Job: close the front of the rover's body against dust and knocks. The body is a box of plates, open at the nose. Datum: the underside of its floor, and the middle plane.

The deck's underside lies 132 mm up. The deck is 460 mm wide, and its two front corners are cut off at 45°, 60 mm each way; the panel should finish flush with its edge. The floor has the same outline, 2.3 mm further in. The side plates' outer faces are 456 mm apart and start 64 mm behind the nose. A cross member behind them offers two M4 threads a side, 72 mm behind the nose, at heights of 28 and 108 mm, through holes in the side plates. It has to come off for service. It carries no load but a push by hand. Two a year.

One sheet can wrap the whole nose, which leaves no seams at the cut corners. The 2 mm between side plates and deck edge sets its thickness.

The blank is laser-cut and bent four times by 45°: a 340 mm front, two slanting faces and two side returns. The inside bend radius is 2 mm, equal to the thickness. 5052-H32 takes that, where 6061-T6 would be likely to crack.

The panel is 132 mm high, from the floor's underside to the deck, so it covers the floor's edge and the deck covers its own. The side returns are 23 mm long, enough for two 4.5 mm holes a side with 11 mm to the edge. Four M4 screws go through panel and side plates into the cross member, and taking them out frees the panel forwards.

The part in CadQuery (millimetres):

```python
"""Nose panel. Bent sheet, standing on z = 0."""

import math
import cadquery as cq

CLEAR = {2.5: 2.9, 3: 3.4, 4: 4.5, 5: 5.5, 6: 6.6}  # ISO 273 clearance holes
CASE_W = 116
BODY_W = 460
NOSE_Y = -255
BODY_CORNER = 60
FLOOR_Z = 345
DECK_Z = 480
SKIN_T = 2
FLOOR_T = 4
DECK_T = 3
MEMBER_T = 8
MEMBER_Y = (-183, -(CASE_W + MEMBER_T) / 2, (CASE_W + MEMBER_T) / 2)
NOSE_RETURN = 23
MEMBER_ENDS = (24, 104)


def plan(inset, tail):
    """The corners of the body seen from above, so far inside its skin."""
    side, nose, skew = BODY_W / 2 - inset, NOSE_Y + inset, inset * math.tan(math.radians(22.5))
    left = [(BODY_W / 2 - BODY_CORNER - skew, nose), (side, NOSE_Y + BODY_CORNER + skew), (side, tail)]
    return [*left, *((-x, y) for x, y in reversed(left))]


def block(inset, tail, radius, height):
    """The plan extruded, with its bends rounded and its tail corners sharp."""
    return (
        cq.Workplane("XY")
        .polyline(plan(inset, tail))
        .close()
        .extrude(height)
        .edges("|Z")
        .edges("not >Y")
        .fillet(radius)
    )


back = NOSE_Y + BODY_CORNER + NOSE_RETURN
panel = block(0, back, 2 * SKIN_T, DECK_Z - DECK_T - FLOOR_Z)
panel = panel.cut(block(SKIN_T, back + 1, SKIN_T, DECK_Z - FLOOR_Z))

holes = (
    cq.Workplane("YZ")
    .pushPoints([(MEMBER_Y[0], FLOOR_T + h) for h in MEMBER_ENDS])
    .circle(CLEAR[4] / 2)
    .extrude(BODY_W, both=True)
)

result = panel.cut(holes)
```
